Six small thrusters steer a satellite from one side panel. This block holds them in place. Two a year.

Datum: middle of the block's back face, on the panel; x along, y up, z outward.
- Thrusters come in two rows, y = ±16. Each row of three is welded to its pipes and tested before it is fitted, and must not be cut again.
- Their flanges, 24 mm across, seat at x = ±140, z = 32, facing outward along x, and at x = 0, z = 62, facing along z. Each has an M16 shank 16 mm long, with a ring nut 8 mm thick.
- Feed pipes, 6.35 mm, leave backward at (-35, -16) and (35, 16).
- The 4 mm panel has clearance holes for M5 x 12 screws at (±60, ±20), and lead holes at (±100, 0).
- A blanket opening leaves 69 mm of height.
- Thrust 0.5 N each; launch 10 g, about 9 N each.

The rows arrive in one piece, so no thruster can be threaded through a closed hole. I make the block a frame, open above and below, and each row drops into notches from its own side.

It is milled from 6061, 280 x 66 x 62 mm, with 8 mm walls. That thickness follows from the shank: 16 mm less the 8 mm nut. The loads are tiny, so the wall needs no more.

The shank notches are 16.4 mm wide and end 7.8 mm from the middle, which puts the M16 shank at 16 mm with 0.2 mm round it. Between the rows 15.6 mm of solid wall remains. The pipes get 10 mm notches in the back.

Four M5 threads go right through the back wall, so 8 mm of each screw holds. Two 10 mm holes pass the leads. The inner corners have a 6.5 mm radius for a stout cutter. The propellant stays inside the welded pipes, so the block needs no seal.

The model, in CadQuery:

```python
"""Thruster block. A dry frame. Each row of thrusters is laid into its notches from the open top or bottom, ready welded."""

import math
import cadquery as cq

SIDE_PORT = 8
BLOCK = (280, 66, 62)
BLOCK_WALL = 8
BLOCK_SCREW = (60, 20)
BLOCK_LEAD_X = 100
JET_PITCH = 32
JET_OUT = 32
JET_NOTCH = 16.4
ROW_X = 35
ROW_SLOT = 10


def opposite(points):
    """The points, and the same again half a turn about z."""
    return [*points, *((-x, -y) for x, y in points)]


def rounded(size, r):
    return (
        cq.Workplane("XZ", origin=(0, 0, BLOCK[2] / 2))
        .rect(*size)
        .extrude(BLOCK[1] / 2, both=True)
        .edges("|Y")
        .fillet(r)
    )


def four(x, y):
    return opposite([(x, y), (-x, y)])


BLOCK_SCREWS = four(*BLOCK_SCREW)
JET_ROWS = (-JET_PITCH / 2, JET_PITCH / 2)
ROW_FEEDS = [(math.copysign(ROW_X, y), y) for y in JET_ROWS]  # where each row's pipe leaves the block
JETS = [
    *((side * (BLOCK[0] - BLOCK_WALL) / 2, y, JET_OUT) for side in (-1, 1) for y in JET_ROWS),
    *((0, y, BLOCK[2] - BLOCK_WALL / 2) for y in JET_ROWS),
]
NOTCH_FLOOR = (JET_PITCH - JET_NOTCH) / 2
NOTCHES = [*((at, JET_NOTCH) for at in JETS), *(((x, y, BLOCK_WALL / 2), ROW_SLOT) for x, y in ROW_FEEDS)]

block = rounded((BLOCK[0], BLOCK[2]), 2).cut(
    rounded((BLOCK[0] - 2 * BLOCK_WALL, BLOCK[2] - 2 * BLOCK_WALL), 6.5)
)
for (x, y, z), width in NOTCHES:
    notch = (
        cq.Workplane("XZ", origin=(x, math.copysign(NOTCH_FLOOR, y), z))
        .rect(width, width)
        .extrude(-math.copysign(BLOCK[1], y))
    )
    block = block.cut(notch)

ports = cq.Workplane("XY").pushPoints(opposite([(BLOCK_LEAD_X, 0)])).circle((SIDE_PORT + 2) / 2).extrude(BLOCK_WALL)
screws = cq.Workplane("XY").pushPoints(BLOCK_SCREWS).circle(5 / 2).extrude(BLOCK_WALL)

result = block.cut(ports).cut(screws)
```
